- A hand-set stop that limits how far a pool cleaner's outlet flap opens, and so its speed.
- It slides along the flap's hinge pin, 3 mm in diameter, in a space 19.4 mm long between the flap's knuckles. It needs at least 12 mm of travel.
- Datum: the pin's axis; x outward with the jet, y up.
- A fixed shelf runs parallel to the pin. Its top is at y -2.2, its underside at y -5 and its outer edge at x -4.7.
- The flap has a bumper, from y 7 to 9.5, whose outer face is at x -2 when shut. It fills only one end of the space.
- At that end the flap must stop at roughly half its 60°; at the other end it must pass freely.
- Load: 3 N of jet, 32 mm from the pin.
- It must stay where it is put. An O-ring 2.5 × 1.5 mm is available to grip the pin.
- Pool water; 40,000 a year.

The slider must run along the pin but not turn about it. Acetal slides well and is stiff at this size.

It is 6 mm wide, which leaves 13.4 mm of travel. Its barrel has a 3.3 mm bore, and a pocket open below takes the O-ring, whose grip on the pin holds the setting.

A 9 mm nose leans outward by 19°. Its tip meets the bumper after about 32° of opening, and the plays add about 6° under the jet. At the other end of the pin it misses the bumper.

The jet gives 3 × 32 = 96 N mm, so the nose takes 96 / 9 = 11 N. Where it leaves the barrel it is 2.6 mm thick, and the stress is about 8 MPa. That push would turn the slider, so an arm lies over the shelf and a leg hangs 0.2 mm outside its edge. The leg takes the reaction.

Before it does, it closes its 0.2 mm gap and the bore's 0.15 mm of play. At 5 mm below the pin, that turns the slider by 0.35 / 5 = 0.07 rad, or 4°. Slider and flap, both with 3.3 mm bores, also shift 0.15 mm each on the pin, which adds 2° at the nose's tip. So as drawn the flap stops at about 38°, nearer two thirds of its 60° than half. Before the mould is made, the nose must lean by 12° instead of 19°; the stop then comes at about 31°.

The mould draws along the pin, and a blade from below makes the pocket.

CAD program (FreeCAD, mm):

```python
"""Speed slider. It runs on the flap's pin (z) and forks over the fixed shelf; x is outward, y up. At one end it stops the flap, at about 38 degrees with the plays taken up."""

import FreeCAD as App
import Part
from FreeCAD import Vector

PLAY = 0.3  # running fit between mouldings
PIVOT_DOWN, PIVOT_OUT, PIVOT_D, KNUCKLE_R = 32.3, 27, 3, 3.4
SHELF_DOWN = 37.3
SHELF_T = 2.8
SHELF_OUT = 22.3
SLIDER_W = 6
SLIDER_RING = (2.5, 1.5)

UP = Vector(0, 0, 1)


def outline(points, z):
    """A polygon at height z."""
    return Part.Face(Part.makePolygon([Vector(x, y, z) for x, y in points + points[:1]]))


def slider_pocket():
    """Open below, for the O-ring that grips the pin."""
    r, half = PIVOT_D / 2 + SLIDER_RING[1], SLIDER_RING[1] / 2 + 0.1
    ring = Part.makeCylinder(r, 2 * half, Vector(0, 0, -half))
    return ring.fuse(Part.makeBox(2 * r, 20, 2 * half, Vector(-r, -20, -half))).removeSplitter()


front, top = SHELF_OUT - PIVOT_OUT + 0.2, SHELF_T + PIVOT_DOWN - SHELF_DOWN + 0.1
base = Vector(0, 0, -SLIDER_W / 2)

knuckle = Part.makeCylinder(KNUCKLE_R + 0.6, SLIDER_W, base)
fork = outline([(0, -3), (0, 1), (front - 2.6, 0), (front - 2.6, top), (front, top), (front, top - 3), (front + 2, top - 3)], base.z).extrude(UP * SLIDER_W)
arm = outline([(0, 0), (3, 0), (2.2, 9), (0, 9)], base.z).extrude(UP * SLIDER_W)
arm.rotate(Vector(0, 0, 0), UP, -19)

slider = knuckle.multiFuse([fork, arm]).removeSplitter()
slider = slider.cut(Part.makeCylinder((PIVOT_D + PLAY) / 2, SLIDER_W, base))
slider = slider.cut(slider_pocket()).removeSplitter()

result = slider
Part.show(result)
```
